People lift a 36 kg bench machine by the bevelled lower edges of its thin plastic side covers, and this part, one a side and 400 a year, backs the cover there and takes the load to the frame. Above it is a 20 mm wide rail with a 1.5 mm sheet against its underside, and two M5 threads on the rail's centre line, 60 mm apart; from that line at the sheet's underside, the surface that backs the cover lies 42 mm down at 39 mm outward and rises outward at 32 degrees, and the cover's two M4 screws enter there square to it, also 60 mm apart. Feet leave 70 mm free along the rail on either side of the middle, the side cover stands 56 mm out, and each side must bear 350 N, which is half the weight with a jerk.

The load has to get from a sloping cover to a flat rail, 42 mm higher. A single strip of 3 mm 5052 does that with two bends: a flange under the rail, a web down, and a lip that lies along the bevel. It is laser-cut and bent, 80 mm long, which leaves room to the feet.

The worst grip is at the lip's tip, 41 mm outside the rail's edge. There 350 N x 41 mm over a section of 80 x 3²/6 = 120 mm³ gives 120 MPa, against a yield of about 190 MPa. In 2 mm sheet it would be 270 MPa, and the lip would stay bent.

Two clearance holes take the M5 screws. The cover's M4 screws go into clinch nuts in the lip, because nobody can hold a loose nut behind a closed cover. The bends have an inner radius of 3 mm, one thickness.

The part in build123d (millimetres):

```python
"""Grip bracket. Backs a base side between its feet, where the machine is lifted, and takes that load to the rail.
Drawn in its place on the machine's right side: x points outward and z up, and the rail's centre line at the sheet's underside lies at x = 227, z = 76.5"""

from math import atan2, cos, sin, tan
from build123d import *

SIDE_X = 286
CROWN_X = 236
BELLY_Z, SIDE_BELLY_Z = 12, 43
WALL = 3
BASE_THINNING = 0.25
FORM_PLAY = 0.2  # between a cover's untooled face and the metal that it is screwed to
SHEET, BEND_R = 1.5, 1.5
GRIP_T, GRIP_L, GRIP_PITCH, GRIP_XS, GRIP_SCREW_X = 3, 80, 60, (242, 278), 266
PLATE = 12
UPRIGHT_X = 205
CELL = 20
RAIL_Z = 98
RAIL_X = UPRIGHT_X + PLATE + CELL / 2
FOOT_TOP_Z = RAIL_Z - CELL - SHEET
GRIP_SCREWS = [(k * RAIL_X, j * GRIP_PITCH / 2) for k in (1, -1) for j in (1, -1)]
CLEAR = {3: 3.4, 4: 4.5, 5: 5.5}
CLINCH = {3: (4.2, 6.3, 1.5), 4: (5.4, 7.9, 2)}  # hole, body, height
SIDES = (1, -1)
BELOW = (Align.CENTER, Align.CENTER, Align.MAX)


def at(point, z_dir, x_dir=None):
    """A place on a face, with z pointing out of it."""
    return Plane(origin=point, x_dir=x_dir, z_dir=z_dir).location


def drill(places, d, depth):
    with Locations(*places):
        Cylinder(d / 2, depth, align=BELOW, mode=Mode.SUBTRACT)


def rounded(points):
    """A sketch through (u, v) or (u, v, corner radius)."""
    with BuildSketch(mode=Mode.PRIVATE) as outline:
        with BuildLine():
            Polyline(*[p[:2] for p in points], close=True)
        make_face()
        for u, v, radius in (p for p in points if len(p) == 3):
            fillet(outline.vertices().sort_by_distance((u, v, 0))[0], radius)
    return outline.sketch


def bent(points, thickness=SHEET):
    """The section of a sheet that lies to the left of a line; a third number is a bend's inner radius."""
    line = [Vector(*p[:2]) for p in points]
    ways = [(b - a).normalized() for a, b in zip(line, line[1:])]
    near, far = [], []
    for point, spot, before, after in zip(points, line, ways[:1] + ways, ways + ways[-1:]):
        other = spot + Vector(-before.Y - after.Y, before.X + after.X) * (thickness / (1 + before.dot(after)))
        inner, turn = point[2] if len(point) == 3 else BEND_R, before.cross(after).Z
        near.append((spot.X, spot.Y, inner + thickness * (turn > 0))[:3 if turn else 2])
        far.append((other.X, other.Y, inner + thickness * (turn < 0))[:3 if turn else 2])
    return rounded(near + far[::-1])


BELLY_ANGLE = atan2(SIDE_BELLY_Z - BELLY_Z, SIDE_X - CROWN_X)


def belly_z(x):
    """What backs a base side's lower bevel lies at this height."""
    return BELLY_Z + (x - BASE_THINNING - CROWN_X) * tan(BELLY_ANGLE) + (WALL + FORM_PLAY) / cos(BELLY_ANGLE)


GRIP_HOLES = [at((GRIP_SCREW_X, k * GRIP_PITCH / 2, belly_z(GRIP_SCREW_X)), (sin(BELLY_ANGLE), 0, -cos(BELLY_ANGLE))) for k in SIDES]

(web, tip), under = GRIP_XS, FOOT_TOP_Z - GRIP_T
with BuildPart() as bracket:
    extrude(Plane.XZ * bent([(RAIL_X - CELL / 2, under), (web, under, GRIP_T), (web, belly_z(web), GRIP_T), (tip, belly_z(tip))], GRIP_T), amount=GRIP_L / 2, both=True)
    drill([Pos(x, y, FOOT_TOP_Z) for x, y in GRIP_SCREWS[:2]], CLEAR[5], GRIP_T)
    drill(GRIP_HOLES, CLINCH[4][0], GRIP_T)

result = bracket.part
```
